A stacker crane's mast is a welded truss. Six of these members join its rear chord to the cross members between its front uprights.

Take the middle of the cross member's rear face as datum, y rearward:
- The cross member is 127 high and 418 long, between the two uprights. Its corners are rounded to 12.7.
- The rear chord, a 203 square tube, has its face at y = 798.
- A 76 square diagonal meets your part from below at y = 95, another from above at y = 703, both 28 degrees from vertical. The end members have only one.
- Two hoist ropes run up past it, their nearest edges 60 either side of the mast's centre plane.

In a buffer stop the truss carries 40 kN of shear along y. Everything is welded, then painted, and stands indoors. That makes 120 a year.

The ropes limit the width and the cross member suggests the height. Rectangular tube of 101.6 × 127 matches the cross member's height and leaves 9 mm to each rope.

The diagonals land 95 from the joints, so the tie bends as well as carrying end load. With 40 kN of shear, each diagonal brings about 75 kN vertically, and the opposed pair makes some 5.4 kN m. The two end members have one diagonal with nothing to oppose it, and see more: 75 × 0.095 × 0.703 / 0.798 = 6.3 kN m. A 4.76 wall gives 73,600 mm³, so bending is about 74 MPa in the middle four and 85 MPa in the end two, in S355.

The tube is sawn square to 797.6 and fits between chord and cross member, without notches. On the chord it lies face to face. On the cross member its top and bottom walls meet the rounded corners, with a gap of 3 mm inside and 13 outside, so those two seams are filled as grooves. It is wide enough to take the 76 diagonals with room for a weld along each side.

Both ends are closed by welding, so a 6 mm hole at mid-length lets the hot air out. One saw setting makes all six.

CAD program (FreeCAD, mm):

```python
"""Mast tie.

z runs rearward along the tube (the brief's y) from the cross member's rear face; y points up.
"""

import FreeCAD as App
import Part
from FreeCAD import Vector

Y = Vector(0, 1, 0)
T5 = 4.76
TIE_TUBE = 101.6
VENT_D = 6  # lets the air out of welded tubes
BACKBONE_W = 203.2
BACKBONE_Y = -950
CROSS_H = 127
TIE_L = -BACKBONE_Y - BACKBONE_W / 2 - TIE_TUBE / 2


def rounded_bar(w, h, radius, length):
    bar = Part.makeBox(w, h, length, Vector(-w / 2, -h / 2, 0))
    corners = [e for e in bar.Edges if e.BoundBox.ZLength > length / 2]
    return bar.makeFillet(radius, corners)


w = TIE_TUBE
h = CROSS_H
wall = T5
length = TIE_L

outer = rounded_bar(w, h, 2 * wall, length)
inner = rounded_bar(w - 2 * wall, h - 2 * wall, wall, length)
tube = outer.cut(inner)

# from the middle of the tube up through the top wall only
vent = Part.makeCylinder(VENT_D / 2, h, Vector(0, 0, length / 2), Y)

result = tube.cut(vent)
Part.show(result)
```
